Twin nose wheels, one on each side of a drone's steered leg, need something to run on. From the leg's centreline:

- the leg's foot is 16 mm across, with a 5.03 mm cross hole for a bonded fit;
- each wheel is 15 mm wide with a 5.1 mm bore in nylon, and starts 8.3 mm out.

A heavy touchdown puts about 220 N on the pair, and in a turn one wheel may take it all. The wheels must run freely and come off for a tyre change, leaving the bonded part in place. Runways are dry, but the aircraft may sit in store for months. Ten a year.

The bores on both sides call for a plain 5 mm pin. The worst case is 220 N on one wheel, 7.8 mm outside the leg's face: 1.7 N m on a 12.3 mm³ section, or 140 MPa. Stainless 303 stands that, doesn't rust against the nylon in store, and turns cleanly.

- Diameter is 5 mm along the whole length: 0.03 mm for the bond in the leg, 0.1 mm for the wheels to run on.
- Spring clips hold the wheels, because a head would stop one side from coming off. Their grooves are 4 mm across and 0.8 mm wide, and start 23.5 mm from the middle, which gives each wheel about 0.5 mm of end play between leg and clip.
- 1.5 mm remains outside each groove to back the clip, 1.2 mm of it at full diameter, so the axle is 51.6 mm long.
- The ends are chamfered 0.3 mm.

CAD program (FreeCAD, mm):

```python
"""Nose axle."""

import FreeCAD as App
import Part
from FreeCAD import Vector

NOSE_STRUT_D = 16
NOSE_AXLE_D = 5
NOSE_WHEEL_W = 15


def turned(*corners):
    """A piece turned about z from its half outline of (radius, z)."""
    points = [Vector(u, 0, z) for u, z in corners]
    face = Part.Face(Part.makePolygon(points + points[:1]))
    return face.revolve(Vector(0, 0, 0), Vector(0, 0, -1), 360)


NOSE_WHEEL_X = NOSE_STRUT_D / 2 + 0.3
AXLE_CLIP = NOSE_WHEEL_X + NOSE_WHEEL_W + 0.2
AXLE_END = AXLE_CLIP + 2.3

r = NOSE_AXLE_D / 2
half = [(r, AXLE_CLIP), (2, AXLE_CLIP), (2, AXLE_CLIP + 0.8), (r, AXLE_CLIP + 0.8), (r, AXLE_END - 0.3), (r - 0.3, AXLE_END), (0, AXLE_END)]

result = turned(*half, *[(u, -z) for u, z in half[::-1]])
Part.show(result)
```
